Each wheel of a pool cleaner turns on a bush round a hollow stub axle, and this part keeps it from sliding off. Measured from the axle's end face, the axle is 21.4 mm across inside and has a 9 mm boss in its middle, flush with the end and holed for a 4.8 mm screw; the 32 mm bush ends flush as well, the wheel's hub (32.3 mm bore, 38.6 mm outside) ends 0.3 mm short, and a wheel cover lies 10.6 mm further out. Dragged sideways over the pool's edge full of water, the 196 N machine puts about 25 N on each wheel at a friction of 0.5; the axle must flood in chlorinated water, and 120,000 pieces are needed a year.

A wheel rubs on this cap under water, so I choose acetal, which slides without grease. It comes from a two-plate mould.

The disc is 40 mm across and covers the whole end of the hub. A ring-shaped spigot 21 mm across enters the axle and centres it, while its open middle leaves the boss free to take the screw's clamping.

At 2.5 mm thick, the weakest section is the circle at the edge of the screw's head, 4.6 mm from the axis. With 25 N at the hub, 13 mm further out, and 29 mm of material round that circle, the stress is 6 × 25 × 13/(29 × 2.5²) = 11 MPa, which acetal carries easily.

Four 3.2 mm holes between boss and spigot let water into the axle and air out. With the screw's head, the stack stays well below the wheel cover.

The model, in FreeCAD:

```python
"""Retainer. Cap that keeps a wheel on its bush, centred in the stub axle."""

import FreeCAD as App
import Part
from FreeCAD import Vector

WALL = 2.5
CLEAR = {2.9: 3.2, 3: 3.4, 3.5: 3.9, 4: 4.5, 4.2: 4.6, 4.8: 5.3}
STUB_D = 26
RETAINER_D = 40
STUB_VENT = (6.7, 3.2)

hole, spigot = CLEAR[4.8] / 2, STUB_D / 2 - 2.5
points = [(hole, 0), (spigot - 2, 0), (spigot - 1.8, -2.5), (spigot - 0.5, -2.5), (spigot, -2), (spigot, 0), (RETAINER_D / 2, 0), (RETAINER_D / 2 - 0.3, WALL), (hole, WALL)]
profile = Part.Face(Part.makePolygon([Vector(x, 0, z) for x, z in points + points[:1]]))
p = profile.revolve(Vector(0, 0, 0), Vector(0, 0, 1), 360)

vent = Part.makeCylinder(STUB_VENT[1] / 2, WALL + 2, Vector(STUB_VENT[0], 0, -1))
for i in range(4):  # they flood the hollow axle
    p = p.cut(vent.rotated(Vector(0, 0, 0), Vector(0, 0, 1), i * 90))

result = p
Part.show(result)
```
